Sixty of these pads are needed a year, three in each machine, for two duties. Two lie across the ends of a welded stand, 300 mm wide, on legs and rails of 50 mm angle, and take a screwed-on drive plate. Measured from the pad's outer corner, the M5 screws sit 70 mm in, at 18 and 202 mm along one end of the stand and at 98 and 282 mm along the other; they reach 7.5 mm below the drive plate. The third lies on a sheet-metal box as the foot of a cable chain: it is held by two M4 screws at (22, 60) and (22, 240), and the chain by two more at (48, 265) and (64, 265). The stand carries 45 kg, the foot under 1 kg.

One plate can do both duties if it has both hole patterns, so I make a single piece of steel S235, 90 x 300 x 8 mm. Steel welds to the stand's angles.

The 300 mm length spans the stand. At 90 mm width, the line of M5 threads at 70 mm stays 20 mm from the edge. All four M5 threads are in every plate, and either end of the stand takes it. The 8 mm thickness holds the full 7.5 mm of screw, so the tips stay clear of the rails below.

The outline is laser-cut. The M5 and the chain's M4 holes are tapped through; the two M4 fixing holes are plain, 4.5 mm. Plates for the stand are painted after welding.

The part in CadQuery (millimetres):

```python
"""Stand pad."""

import cadquery as cq

CLEARANCE = {4: 4.5}
CHAIN_W = 36

STAND_PAD = (90, 300, 8)
STAND_PLATE_SCREWS = [(70, y) for y in (18, 98, 202, 282)]
LANE_TRAY_SCREWS = [(22, y) for y in (60, STAND_PAD[1] - 60)]
LANE_CHAIN = (56, 275)
LANE_CHAIN_SCREWS = [(LANE_CHAIN[0] + side * (CHAIN_W - 20) / 2, LANE_CHAIN[1] - 10) for side in (-1, 1)]


def make_stand_pad():
    return (
        cq.Workplane("XY")
        .box(*STAND_PAD, centered=False)
        .faces(">Z")
        .workplane(origin=(0, 0, 0))
        .pushPoints(STAND_PLATE_SCREWS)
        .hole(5)
        .pushPoints(LANE_TRAY_SCREWS)
        .hole(CLEARANCE[4])
        .pushPoints(LANE_CHAIN_SCREWS)
        .hole(4)
    )


result = make_stand_pad()
```
